Each sliding door of a delivery robot hangs on two toothed belts. This part fixes a belt to the flat steel lug on the door. We need 4,000 a year.

- Belt: GT2, 2 mm pitch, 6 mm wide, 1.33 mm thick over its teeth, which are 0.7 high. Its smooth back lies on the lug.
- Lug: 30 mm along the belt, reaching 10 mm to one side of the belt's centreline and 14 mm to the other, where the last 6 mm curve away into a bend, with two M3 threads 12 mm apart across the belt.
- The belt's other run is 17 mm away, tooth to tooth.
- Load: 50 N along the belt, if one belt has to carry the whole door force. No slip is allowed, or the door hangs crooked.
- In assembly the part is put on the belt before the lug arrives, and must stay where it was put.

A smooth plate would hold the belt by friction alone and could creep. This one meshes: eleven teeth at 2 mm pitch share the 50 N, about 4.5 N each. Teeth this fine are slow to mill, so the clamp is die-cast in zinc, which fills them cleanly and needs no machining afterwards.

The body is 20 by 24 by 3 mm, within the lug's outline. Its groove is 1.33 mm deep, exactly the belt's thickness, so the clamp seats metal to metal on the lug and the screws can be tightened fully. Through the belt's thickness only the tooth crests squeeze it, by 0.15 mm.

The groove is 5.85 mm wide for a 6 mm belt. That light pinch on the edges keeps the clamp on its tooth until the lug is screwed on. Two 3.4 mm holes, one on each side of the groove, take the M3 screws. The body stands only 1.7 mm above the belt's teeth, well clear of the other run.

The model, in FreeCAD:

```python
"""Belt clamp. Die-cast; it seats on its lug at z = 0, its groove pinches the belt's edges, and its teeth mesh with the belt's"""

import FreeCAD as App
import Part
from FreeCAD import Vector

THICK = 3
M3_CLEAR = 3.4
BELT_PITCH = 2
BELT_W = 6
BELT_BACK, BELT_LAND, BELT_TOOTH, BELT_SQUEEZE = 0.38, 0.25, 0.7, 0.15  # GT2
BELT_SCREWS = 12
CLAMP_TEETH = 11
SIDES = (1, -1)


def pair(*points):
    """Each point and its mirror image on the left."""
    return [(side * x, *rest) for x, *rest in points for side in SIDES]


def holes(piece, points, d):
    """Through holes along z in the piece."""
    box = piece.BoundBox
    drills = [Part.makeCylinder(d / 2, box.ZLength + 2, Vector(x, y, box.ZMin - 1)) for x, y in points]
    return piece.cut(drills)


def flat_piece(size, t, radius, points=(), d=0):
    width, depth = size
    piece = Part.makeBox(width, depth, t, Vector(-width / 2, -depth / 2, 0))
    piece = piece.makeFillet(radius, [e for e in piece.Edges if e.BoundBox.ZLength > t / 2])
    if points:
        piece = holes(piece, points, d)
    return piece


length, crest = (CLAMP_TEETH + 1) * BELT_PITCH, BELT_BACK + BELT_LAND - BELT_SQUEEZE
root = crest + BELT_SQUEEZE + BELT_TOOTH

clamp = flat_piece((BELT_SCREWS + 8, length), THICK, 2, pair((BELT_SCREWS / 2, 0)), M3_CLEAR)
groove_w = BELT_W - BELT_SQUEEZE
clamp = clamp.cut(Part.makeBox(groove_w, length, root, Vector(-groove_w / 2, -length / 2, 0)))

profile = [(-0.3, crest), (0.3, crest), (0.7, root), (-0.7, root), (-0.3, crest)]
teeth = []
for i in range(CLAMP_TEETH):
    middle = (i - (CLAMP_TEETH - 1) / 2) * BELT_PITCH
    wire = Part.makePolygon([Vector(-BELT_W / 2, middle + y, z) for y, z in profile])
    teeth.append(Part.Face(wire).extrude(Vector(BELT_W, 0, 0)))
clamp = clamp.fuse(teeth).removeSplitter()

result = clamp
Part.show(result)
```
